Each handle of a folding plier multitool is a pair of steel plates that needs a comfortable cover for the palm. Positions are x behind the front pivot and y toward the handle's back.

- Plates: 16 mm over their outsides, 1.5 mm thick. Back edges at y = 8 from x = 18 to 91, cut away from x = 28 to 55, with a 3.3 mm wide notch at x = 61.5 for a tab of the leaf spring that lies between the plates.
- M2.5 threads through each plate at (24.9, 3.6) and (62.3, 1.3). Nothing may stand out past the plates' inner faces.
- Folded, the 7 mm thick plier jaws enter through the back, as far as x = 67.
- Keep clear of the 9.5 mm pivot heads at x = 0 and 92, and of a nail cutaway below y = -4.8 around x = 65.
- Overall width 25 mm at most; back no higher than y = 14.
- Squeeze 300 N, with wet hands.
- 100,000 a year, at a low price.

The plates carry the bending, so the cover only spreads the palm's load: 300 N on about 34 mm of two 1.5 mm edges is 2.9 MPa. ABS takes that, and moulding gives the shape and the ribs in one shot.

It is a saddle, about 3 mm thick over the plates' backs. An 8 mm slot lets the jaws in and runs out at the front, so only a bridge from x = 67.5 to 83 joins the two flanks. Screws therefore clamp each flank to its plate at both threads. Their seats lie 9.35 mm off the middle, which leaves a 2.5 mm long screw 0.35 mm short of the plate's inner face.

Six slanting ribs on each side, 0.55 mm high, give wet fingers a hold. The width comes to 21.8 mm.

The mould parts on the middle plane, and a slide forms channel and slot. The slot has 1° of draft and the channel 0.5° a side.

The part in CadQuery (millimetres):

```python
"""Grip. Origin on the front pivot, midway between the plates; x runs forward, so places behind the pivot are negative; y toward the handle's back, z across."""

from math import hypot, radians, sqrt, tan
import cadquery as cq

JAW_T = 7
SHEET = 1.5
BOSS_H = 1.5
INSIDE = JAW_T + 2 * (BOSS_H + SHEET)
OUTSIDE = INSIDE + 2 * SHEET
SPAN = 92
BACK = 8
SCREWS = [(-24.9, 3.6), (-62.3, 1.3)]
SCREW_L = 2.5
SCREW_SHORT = 0.35
SCREW_HEAD_D = 7
GRIP_TOP, CROWN_X, CROWN_R = 11.6, -53, 1200
GRIP_SECTION = [(0, GRIP_TOP, 0), (9.9, GRIP_TOP - 0.55, 3.6), (10.8, -7, 0), (0, -7, 0)]
GRIP_SIDE = [(-3, 16, 0), (-0.6, 8.9, 1.2), (-5.5, 6.5, 6), (-24, 4.2, 0), (-26, 1.7, 0), (-62, 0.8, 0),
             (-79, 3, 14), (-87, 9, 1.2), (-84, 16, 0)]
LOBE_R, LOBE_BLEND, FLANK_BEVEL = 5.9, 4, 12
RIB_H, RIB_W, RIB_X, RIB_PITCH, RIB_SLANT = 0.55, 5.8, -14.9, 11.85, 32
RIB_FEET = [8.6, 6, 3.6, 2.6, 2.2, 3.2]
SLOT_W, SLOT_END, BRIDGE_END, DRAFT = 8, -67.5, -83, 1
GRIP_PLAY, GRIP_HOLE = 0.05, 2.9  # the screws take up the play and clamp the flanks to the plates
SCREW_SEAT = INSIDE / 2 + SCREW_SHORT + SCREW_L


def outline(corners):
    """The face within corners (x, y, radius)."""
    face = cq.Face.makeFromWires(cq.Wire.makePolygon([cq.Vector(x, y, 0) for x, y, _ in corners], close=True))
    for x, y, r in corners:
        if r:
            face = face.fillet2D(r, [v for v in face.Vertices() if hypot(v.X - x, v.Y - y) < 1e-5])
    return face


def grip_room(depth=20):
    """The channel that takes the plates, the slot for the jaws and the opening behind the bridge, over the leaf spring."""
    channel = (
        cq.Workplane("XZ", origin=(0, BACK, 0))
        .center(-SPAN / 2, 0)
        .rect(SPAN + 10, OUTSIDE + 2 * GRIP_PLAY)
        .extrude(depth, taper=-DRAFT / 2)
    )
    slot = (
        cq.Sketch().push([((SLOT_END + 4) / 2, 0)]).rect(4 - SLOT_END, SLOT_W)
        .reset().vertices().fillet(1).reset()
    )
    opening = (
        cq.Sketch().push([(BRIDGE_END - 5, 0)]).rect(10, OUTSIDE - 1)
        .reset().vertices().fillet(2).reset()
    )
    openings = (
        cq.Workplane("XZ", origin=(0, GRIP_TOP + 2, 0))
        .placeSketch(slot, opening)
        .extrude(GRIP_TOP + 2 - BACK, taper=-DRAFT)
    )
    return channel.union(openings)


def crowned(grow):
    """One side of the saddle, grown by the height of a rib."""
    (_, top, _), (shoulder, knee, r), (flank, foot, _), _ = GRIP_SECTION
    axis = cq.Vector(CROWN_X, GRIP_TOP - CROWN_R, 0), cq.Vector(CROWN_X, GRIP_TOP - CROWN_R, 1)
    section = outline([(0, top + grow, 0), (shoulder + grow, knee + grow, r + grow), (flank + grow, foot, 0), (0, foot, 0)])
    section = section.moved(cq.Location((CROWN_X, 0, 0), (0, 1, 0), -90)).rotate(*axis, -3)
    return cq.Workplane(obj=cq.Solid.revolve(section, 6, *axis))


def rounded(i):
    """The ends of the arc that rounds corner i of the side view."""
    before, corner, after = [cq.Vector(x, y, 0) for x, y, _ in GRIP_SIDE[i - 1:i + 2]]
    back, ahead = (before - corner).normalized(), (after - corner).normalized()
    length = GRIP_SIDE[i][2] / tan(back.getAngle(ahead) / 2)
    return corner + back * length, corner + ahead * length


def lobe_blend(i, screw, way):
    """The ends of the arc from the line after corner i to the lobe round a screw."""
    start, end = [cq.Vector(x, y, 0) for x, y, _ in GRIP_SIDE[i:i + 2]]
    centre = cq.Vector(*screw, 0)
    along = (end - start).normalized()
    out = cq.Vector(-along.y, along.x, 0)
    reach = sqrt((LOBE_R + LOBE_BLEND) ** 2 - (LOBE_BLEND - (centre - start).dot(out)) ** 2)
    foot = start + along * ((centre - start).dot(along) + way * reach)
    hub = foot + out * LOBE_BLEND
    return foot, centre + (hub - centre) * (LOBE_R / (LOBE_R + LOBE_BLEND))


front, rear = SCREWS
side = cq.Workplane("XY").moveTo(*GRIP_SIDE[0][:2])
for start, *ends in [
    rounded(1),
    rounded(2),
    (*lobe_blend(2, front, -1), *reversed(lobe_blend(4, front, 1))),
    (*lobe_blend(4, rear, -1), *reversed(lobe_blend(5, rear, 1))),
    rounded(6),
    rounded(7),
]:
    side = side.lineTo(start.x, start.y)
    for end in ends:
        side = side.tangentArcPoint(end, relative=False)
side_view = (
    side.lineTo(*GRIP_SIDE[-1][:2]).close()
    .extrude(OUTSIDE / 2 + 0.5, taper=DRAFT)
    .faces(">Z").wires().toPending()
    .extrude(3, taper=FLANK_BEVEL)
)

slant = tan(radians(RIB_SLANT))
ribs = []
for i, foot in enumerate(RIB_FEET):
    x = RIB_X - i * RIB_PITCH
    ribs.append(cq.Solid.makeLoft([
        outline([(x + d + (GRIP_TOP - y) * slant, y, r) for d, y, r in [
            (lean, GRIP_TOP + 2, 0), (lean, foot + lean, 0.8), (RIB_W - lean, foot + lean + 0.8, 0.8), (RIB_W - lean, GRIP_TOP + 2, 0)]])
        .outerWire().moved(cq.Location((0, 0, z)))
        for z, lean in ((0, -0.15), (12, 0.15))]))

grip = (
    cq.Workplane(obj=cq.Compound.makeCompound(ribs))
    .intersect(crowned(RIB_H))
    .union(crowned(0))
    .intersect(side_view)
    .cut(cq.Workplane("XY", origin=(0, 0, SCREW_SEAT)).pushPoints(SCREWS).circle(SCREW_HEAD_D / 2 + 0.15).extrude(3))
    .cut(cq.Workplane("XY").pushPoints(SCREWS).circle(GRIP_HOLE / 2).extrude(OUTSIDE, both=True))
)
grip = grip.union(grip.mirror("XY"))

result = grip.cut(grip_room())
```
